- Rear wall of a drone's cargo box; it also carries the rear latch of the drop doors.
- Datum: centre of the top edge, seen from inside.
- Side panels: 1.5 mm sheet, inner faces 337 mm apart, ending flush with this wall's outer face. Their 3 mm rivets sit 12 mm in from that face, at 20, 102, 184 and 266 mm down.
- On the same line, M4 screws at 206.5 and 244.5 mm down also pass into a guard inside the box. Two posts, 202.6 and 268.1 mm down, tie the guard to the latch bracket.
- Latch bracket, on the inner face: M4 screws from outside at 24 mm left and right, 209.6 down, and 24 mm right, 245.6 down.
- The doors shut against the lower edge, 302.5 mm down.
- The latch hangs 735 N on the bracket, about 10 mm inside the wall.
- Used outdoors; 60 a year.

The wall has to hand 735 N from the latch to the two side panels. Shared by eight rivets, that is about 92 N each, so thin sheet is enough: 1.5 mm 5052-H32, which folds well and stands up to weather.

Both sides are folded inward as flanges 20 mm deep, with a 1.5 mm inside radius. They lie against the side panels, make the box's corners without separate angles, and stiffen the wall from top to bottom. The rivets sit 8 mm from the flanges' free edge. The guard's screws share the line, so panel, flange and guard are drawn together.

The lower edge stays plain, because the doors close against it. The bracket covers the sheet round the latch and spreads its load over three screws. Hanging 10 mm off the wall, the load also tips the bracket with 735 × 10 = 7,350 N mm. The thin sheet need not take that alone: the two posts, 65.5 mm apart, can hand it to the guard as a push and a pull of at most 7,350 / 65.5 = 112 N. So the latch is loaded only with the guard in place.

Laser cutting and two bends need no tooling at 60 a year. Edges are chamfered from both sides, then the wall is anodised black.

CAD program (CadQuery, mm):

```python
"""Box end. The origin is level with the top edge, 185 mm inside the wall's outer face; seen from inside, x runs right, y outward and z up."""

import math
import cadquery as cq

CLEAR = {2: 2.4, 3: 3.4, 4: 4.5, 5: 5.5, 6: 6.6}
BOX_X = 170
BOX_Y = 185
BOX_T = 1.5
BOX_LAP = 20
CORNER_RIVET_Y, CORNER_RIVET_Z = 173, (-20, -102, -184, -266)
RIVET_HOLE = 3.1
DOOR_AXIS = (168, -302)                         # x and z of a door's hinge
LEAF_T = 1
DOOR_SEAM = 2
BAR_W = 12
BAR_INSET = 1.5                                 # from the door's free edge to the bar that carries its roller
ROLLER_D = 12
ROLLER_UP = (24, 15)
HOOK_IN = 41
HOOK_PLAY = 0.8
BRACKET_SCREWS = [(-24, 36), (24, 36), (24, 0)]
GUARD_SCREW_UP = (58, 96)

DOOR_TOP = DOOR_AXIS[1] - LEAF_T / 2            # the shut doors' inner face
GUARD_SCREWS = [(-CORNER_RIVET_Y, DOOR_TOP + up) for up in GUARD_SCREW_UP]
ROLLER_X = DOOR_SEAM + BAR_INSET + BAR_W / 2
HOOK_Z = DOOR_TOP + ROLLER_UP[0] + math.sqrt((HOOK_IN - HOOK_PLAY - ROLLER_D / 2) ** 2 - ROLLER_X ** 2)


def end_wall(t):
    """At +y, with the flanges that the sides are riveted to."""
    base = cq.Workplane("XY", origin=(0, BOX_Y - BOX_LAP, DOOR_TOP))
    x = BOX_X - BOX_T
    outside = (
        base.box(2 * x, BOX_LAP, -DOOR_TOP, centered=(True, False, False))
        .edges("|Z and >Y").fillet(2 * t)
    )
    inside = (
        base.box(2 * (x - t), BOX_LAP - t, -DOOR_TOP, centered=(True, False, False))
        .edges("|Z and >Y").fillet(t)
    )
    rivets = (
        cq.Workplane("YZ")
        .pushPoints([(CORNER_RIVET_Y, z) for z in CORNER_RIVET_Z])
        .circle(RIVET_HOLE / 2)
        .extrude(BOX_X, both=True)
    )
    return outside.cut(inside).cut(rivets)


bracket_holes = (
    cq.Workplane("XZ", origin=(0, BOX_Y, 0))
    .pushPoints([(u, HOOK_Z + v) for u, v in BRACKET_SCREWS])
    .circle(CLEAR[4] / 2)
    .extrude(BOX_T)
)
guard_holes = (
    cq.Workplane("YZ")
    .pushPoints([(-y, z) for y, z in GUARD_SCREWS])
    .circle(CLEAR[4] / 2)
    .extrude(BOX_X, both=True)
)

result = end_wall(BOX_T).cut(bracket_holes).cut(guard_holes)
```
